- Carries a robot's head on top of its neck; the head nods on it.
- Datum: the nod axis, at the robot's middle; y backward, z up.
- Neck post: its top face is at z = -26, with four M4 threads on a 24 mm square, a rim 23 mm across and 2.5 mm high, and a 20 mm bore full of cables.
- Nod axle: slides in from the right up to a shoulder; 14 mm on the right, 12 mm on the left.
- A friction washer, 30 mm across, bears at x = 30 on the left.
- Stop bar: 9.525 mm, parallel to the axle, at y = 16.9, z = 26.
- A cover turns with the neck: inside radius 40.8 mm about the nod axis, inner faces about 32 mm to each side.
- Worst load: 200 N down on the head, 70 mm ahead of the axis; the stop bar then takes 452 N.
- 1,000 a year, indoors.

Two ears and a foot make a U, so one sheet with two bends does it, with no joint in the load path.

The foot is the weak place. The lean gives 14 N m; over screws 24 mm apart that is 292 N on each, and the 200 N itself adds 50 N. The ears stand 16.5 mm outside the screws. Through the screw holes, half the foot has 20.5 mm of 3.04 mm sheet, or 31.6 mm³, so the stress is about 180 MPa. That is too near the yield of 5052 aluminium; mild steel has 235 MPa.

Ears 50 mm long reach back and up to the stop bar, and their front corner is cut away. Corners of 8 mm radius keep them inside the cover.

The foot's 23.2 mm hole fits the post's rim, which centres the yoke. Bending would put the ears' holes out of line, so the holes for axle and bar are finished afterwards in one jig. Zinc plating keeps rust off.

CAD program (FreeCAD, mm):

```python
"""Neck yoke. The neck's fork, about the nod axis. Axle and stop bar pass through both ears; the left ear is a face of the nod's clutch."""

import math
import FreeCAD as App
import Part
from FreeCAD import Vector

NOD_Z = 872
THICK_T = 3.04
CLEAR = {2.5: 2.9, 3: 3.4, 4: 4.5, 5: 5.5, 6: 6.6}  # ISO 273 clearance holes
CLUTCH = dict(shaft=12, plate=30, flats=1, spring=(25, 12.2, 0.7), fitted=1.15, nut=(21, 7.6))
STOPS = {"shoulder": (6, 20), "nod": (7, 31)}
STOP_BAR_HOLE = 9.6
STOP_BAR_LEAN = 33
POST_PILOT = 23
POST_TOP = 846
YOKE_HALF, YOKE_L, YOKE_R, YOKE_SCREWS = 30, 50, 8, (24, 24)
NOD_AXLE_D = 14


def rod(a, b, d):
    """A round bar from a to b."""
    a, b = Vector(*a), Vector(*b)
    return Part.makeCylinder(d / 2, (b - a).Length, a, b - a)


def polar(d, count, first=0):
    return [(d / 2 * math.cos(math.radians(first + 360 * k / count)), d / 2 * math.sin(math.radians(first + 360 * k / count))) for k in range(count)]


def corners(w, h):
    return [(s * w / 2, t * h / 2) for s in (1, -1) for t in (1, -1)]


def bent(block, z, r):
    """A block with its two long bottom edges, at height z, rounded as the bends of the sheet."""
    edges = [e for e in block.Edges if e.BoundBox.YLength > YOKE_L - 1 and abs(e.CenterOfMass.z - z) < 0.01]
    return block.makeFillet(r, edges)


STOP_BAR_AT = polar(2 * STOPS["nod"][1], 1, 90 - STOP_BAR_LEAN)[0]  # behind and above the nod axis

t, base, top = THICK_T, POST_TOP - NOD_Z, STOP_BAR_AT[1] + YOKE_R

# The ears' outline, across the full width
outline = [(-YOKE_L / 2, base), (YOKE_L / 2, base), (YOKE_L / 2, top), (0, top), (-YOKE_L / 2, 5)]
ear = Part.makePolygon([Vector(-YOKE_HALF, y, z) for y, z in outline + outline[:1]])
yoke = Part.Face(ear).extrude(Vector(2 * YOKE_HALF, 0, 0))
yoke = yoke.makeFillet(YOKE_R, [e for e in yoke.Edges if e.BoundBox.XLength > YOKE_HALF and e.CenterOfMass.z > 0])

# Square bends at an inside radius of one thickness
yoke = bent(yoke, base, 2 * t)
inside = Part.makeBox(2 * (YOKE_HALF - t), YOKE_L + 2, top - base, Vector(t - YOKE_HALF, -YOKE_L / 2 - 1, base + t))
yoke = yoke.cut(bent(inside, base + t, t))

low, high = base - t - 1, base + t + 1
holes = [rod((0, 0, low), (0, 0, high), POST_PILOT + 0.2)]
holes += [rod((x, y, low), (x, y, high), CLEAR[4]) for x, y in corners(*YOKE_SCREWS)]
for s, d in ((1, CLUTCH["shaft"]), (-1, NOD_AXLE_D)):
    holes.append(rod((s * (YOKE_HALF - 10), 0, 0), (s * (YOKE_HALF + 10), 0, 0), d))
holes.append(rod((-YOKE_HALF - 1, *STOP_BAR_AT), (YOKE_HALF + 1, *STOP_BAR_AT), STOP_BAR_HOLE))

result = yoke.cut(holes).removeSplitter()
Part.show(result)
```
